A drone's camera gimbal, 0.28 kg in all, hangs from this plate, which floats on four rubber balls to keep out the rotors' vibration.

From the yaw axis, x sideways and y along the aircraft:
- **Balls:** at (±25, ±20), 14 mm across. Each buttons into a 7 mm hole in material 2.5 mm thick.
- **Yaw motor, below:** 35 mm across, with three M2.5 threads on a 20 mm circle, one of them on the y axis toward the nose. Its hollow shaft passes cables through 8 mm.
- **Safety posts:** 6 mm thick, at (±26, 0), with 12 mm heads below. They must not touch the plate in flight, but must catch it if a ball tears.

Allow 1 mm of sway. Landings double the weight. 150 a year.

The balls' necks set the thickness at 2.5 mm, and the load is under 6 N even in a landing, so flat phenolic laminate is ample. It is light and is routed from sheet without a tool of its own.

The outline is 66 × 56 mm with 8 mm corners. That leaves 4.5 mm of material outside each 7 mm ball hole.

The safety posts pass through 9 mm holes. These give 1.5 mm all round, more than the 1 mm of sway, and are still smaller than the 12 mm heads. The web outside them is 2.5 mm wide, the narrowest on the plate.

In the middle, an 8 mm hole continues the motor's hollow shaft, with three 2.9 mm holes round it for the M2.5 screws.

The model, in CadQuery:

```python
"""Gimbal plate."""

import math
import cadquery as cq

CLEAR = {2.5: 2.9, 3: 3.4, 4: 4.5}
PLATE_T = 2.5
SERVO_PCD = 20
SERVO_BORE = 8
ISOLATOR_NECK = 7
ISOLATORS = [(x, y) for x in (-25, 25) for y in (-20, 20)]
TETHER_X = 26
TETHER_HOLE = 9
SIDES = (-1, 1)


def polar(r, angle):
    return r * math.cos(math.radians(angle)), r * math.sin(math.radians(angle))


def ring_of(d, count, start=0):
    return [polar(d / 2, start + 360 * k / count) for k in range(count)]


TETHERS = [(s * TETHER_X, 0) for s in SIDES]

result = (
    cq.Workplane("XY")
    .rect(2 * ISOLATORS[-1][0] + 16, 2 * ISOLATORS[-1][1] + 16)
    .extrude(PLATE_T)
    .edges("|Z")
    .fillet(8)
    .faces(">Z")
    .workplane(origin=(0, 0, PLATE_T))
    .tag("top")
    .hole(SERVO_BORE)
    .workplaneFromTagged("top")
    .pushPoints(ISOLATORS)
    .hole(ISOLATOR_NECK)
    .workplaneFromTagged("top")
    .pushPoints(TETHERS)
    .hole(TETHER_HOLE)
    .workplaneFromTagged("top")
    .pushPoints(ring_of(SERVO_PCD, 3, -90))
    .hole(CLEAR[2.5])
)
```
